In a wafer-pod door opener, two key shafts 258 mm apart must turn through the same angle. This part couples their cranks. Datum: the line through its two pivots, with the shafts above it.

- Crank radius 21.2 mm, swinging 45 degrees either side of straight down. At each end of the stroke the shafts lie 15 mm above the line and 15 mm along from the pivots.
- Pivots: pressed-in flanged bushes, 8 mm outside, 3.8 mm long under the flange. The part must not rub on the crank at the bush's far end.
- Each shaft has an 18.6 mm shoulder at the same depth as this part.
- Load: 293 N push or pull, 587 N if one latch jams.
- Housing channel between the shafts: 9.7 mm below to 11.3 mm above the line at the start of the stroke. The part dips 6.2 mm at mid-stroke.
- Runs dry in clean-room air. 200 a year.

Pushing is the hard case for a bar this long and thin. I use 3.42 mm 304 sheet, 11 mm wide, which buckles at about 1,050 N against the 587 N of a jammed latch. In 2 mm sheet it would fail at about 210 N. The thickness also leaves 0.38 mm of bush standing out at the crank side, so the steel never rubs there.

The eyes are 258 mm apart, the same as the shafts, which makes both cranks turn alike. The blank is laser-cut with small holes, and the eyes are then reamed to 8 mm for the bushes.

The bar lies from 2 mm below the pivot line to 9 mm above it. At that height it would run into the shaft shoulders, whose edge comes down to 5.7 mm above the line. Near each eye I cut the top back to 5 mm, which clears them by 0.7 mm. This waist is 25 mm long, because the shoulder reaches 24.3 mm from the eye.

The part in CadQuery (millimetres):

```python
"""Link. Its eyes are as far apart as the keys, so both turn alike"""

import cadquery as cq

KEY_X = 129
LINK_T, LINK_LOW, LINK_WAIST, LINK_TOP, WAIST_L, RAMP_L = 3.42, -2, 5, 9, 25, 10
EYE_R, EYE_HOLE, EYE_BLEND = 6, 8, 4


def link_outline():
    """Wide against buckling, and waisted where it passes the keys"""
    top = [(KEY_X, LINK_WAIST), (KEY_X - WAIST_L, LINK_WAIST), (KEY_X - WAIST_L - RAMP_L, LINK_TOP)]
    return [(-KEY_X, LINK_LOW), (KEY_X, LINK_LOW), *top, *[(-x, y) for x, y in top[::-1]]]


eyes = [(-KEY_X, 0), (KEY_X, 0)]

link = (
    cq.Workplane("XY")
    .polyline(link_outline())
    .close()
    .extrude(LINK_T)
    .union(cq.Workplane("XY").pushPoints(eyes).circle(EYE_R).extrude(LINK_T))
)
link = (
    link.edges("|Z")
    .filter(lambda e: abs(e.Center().x) < KEY_X)
    .fillet(EYE_BLEND)
    .faces(">Z")
    .workplane(origin=(0, 0, 0))
    .pushPoints(eyes)
    .hole(EYE_HOLE)
)

result = link
```
